A centrifuge's control panel needs a sealed skin over its keys, lamps and display, because staff touch it with wet gloves and wipe it with 70% ethanol. Datum: the panel's centreline (u) and a line across near its top edge (v up).

- It lies on a flat plastic field that reaches v -4 at the top. The half width is 73 at v -46, 62 at -86 and 45 at -109, with the lowest point at -118. The field's edge is rounded.
- Openings to cover: display, u ±45, v -63 to -33; lamps, u 47.5 to 50.5, v -62 to -34; five screw holes, 2.3 across, at (0, -82), (±56, -42) and (±52, -88).
- Eight keys at (±16, -73), (±38, -73), (±9, -91) and (±27, -91), each in a dish about 14 across. Each must move 0.3 mm under a finger, at no more than 4 N.
- The display must be readable through it.
- 3,000 a year.

Any hole or joint would let cleaner in, so the film is one unbroken piece, glued all round. Clear PET stands ethanol and bends many times without cracking.

At 0.15 thick it gives easily by 0.3 mm across a 14 mm dish, so most of the force the finger feels comes from the key itself. The press force still has to be measured.

The outline follows the field but stays a few millimetres inside its edge: half widths 68.5 at v -46 and 58.5 at v -84, ending at v -115. It therefore lies wholly on the flat, where it won't peel. The top edge is a slight arc at v -17 to -14, with 5 mm corners. That leaves more than 10 mm of glued border between most of the openings and the film's edge, but only about 3 mm beside the two screw holes at (±52, -88). The seal is narrowest there, so the glue must be unbroken between those holes and the edge.

A steel-rule die cuts it in one stroke.

The part in CadQuery (millimetres):

```python
"""Panel film."""

import cadquery as cq

FOIL = [(72, -14), (68.5, -46), (58.5, -84), (43, -106.5), (0, -115)]
FILM_T = 0.15


def shield(points):
    """The panel's outline, from its right half."""
    left = [(-u, v) for u, v in points[:-1]]
    return cq.Edge.makeSpline([cq.Vector(u, v) for u, v in left + points[::-1]])


def foil_outline():
    curve = shield(FOIL)
    top = cq.Vector(0, 1000 - 17)
    radius = 5

    # centre of the right corner's arc, tangent to the side and the top
    low, high = 0.5, 1.0
    for _ in range(50):
        d = (low + high) / 2
        t = curve.tangentAt(d)
        centre = curve.positionAt(d) + cq.Vector(-t.y, t.x) * radius
        if (centre - top).Length > 1000 + radius:
            low = d
        else:
            high = d

    side = curve.trim(curve.paramAt(1 - d), curve.paramAt(d))
    right = top + (centre - top).normalized() * 1000
    left = cq.Vector(-right.x, right.y)
    return cq.Wire.assembleEdges(
        [
            side,
            cq.Edge.makeTangentArc(side.endPoint(), side.tangentAt(1), right),
            cq.Edge.makeThreePointArc(right, cq.Vector(0, -17), left),
            cq.Edge.makeTangentArc(side.startPoint(), side.tangentAt(0) * -1, left),
        ]
    )


result = cq.Workplane("XY").add(foil_outline()).toPending().extrude(FILM_T)
```
